- Connects a copper refrigerant tube to the aluminium header of a condenser. One sits at the gas inlet, one at the liquid outlet.
- Header: round tube, 28 mm outside and 24 mm bore, with a 10 mm hole drilled square through one wall. Distances below run along that hole from the header's axis.
- Copper tube: 6 mm outside, 4 mm bore, in line with the hole. Its end stops at 23 mm, and it needs 10 mm of overlap for soldering.
- Sealing tape is wound over the finished copper joint and must grip 8 mm of this part, on a diameter of 12 mm.
- Pressure: 28 bar in service, 30 bar in test. No leak is allowed over the unit's life.
- Warm, sometimes damp room air outside.
- 2,000 a year.

A header wall only 2 mm thick cannot hold a 10 mm solder socket, so a separate piece has to supply the depth. Aluminium lets it be welded to the header, and moves the copper joint out to where a torch and the tape can reach it. All its surfaces are round and on one axis, so it is turned from 6063-T6 bar.

A spigot of 9.9 mm enters the 10 mm hole. It is 3 mm long: 2 mm for the wall and 1 mm more, because the header's bore curves away at the sides of the hole. The 12 mm body behind it makes a shoulder that sets the depth, and gives the tape its seat.

The socket is 6.1 mm wide and 10 mm deep, which leaves a solder gap of 0.05 mm all round the tube. Its floor is 9 mm outside the header, which keeps the torch clear of the weld. From there a 4 mm bore continues that of the tube without a step.

At 30 bar the socket's wall carries 3 × 3.05 / 2.95 = 3.1 MPa, which is very little.

CAD program (FreeCAD, mm):

```python
"""Header union. Z runs outward along the hole, from the spigot's inner end, which lies 11 mm from the header's axis."""

import FreeCAD as App
import Part
from FreeCAD import Vector

HEADER_D = 28
BRAZE_GAP = 0.05
UNION_D = 10
UNION_BODY = 12
UNION_L = 22
UNION_Y = 11
SOCKET = 10
LINE_D = 6
LINE_WALL = 1

body_l = UNION_Y + UNION_L - HEADER_D / 2

spigot = Part.makeCylinder(UNION_D / 2 - BRAZE_GAP, UNION_L)
body = Part.makeCylinder(UNION_BODY / 2, body_l, Vector(0, 0, UNION_L - body_l))
bore = Part.makeCylinder(LINE_D / 2 - LINE_WALL, UNION_L)
socket = Part.makeCylinder(LINE_D / 2 + BRAZE_GAP, SOCKET, Vector(0, 0, UNION_L - SOCKET))

result = spigot.fuse(body).removeSplitter().cut(bore).cut(socket).removeSplitter()
Part.show(result)
```
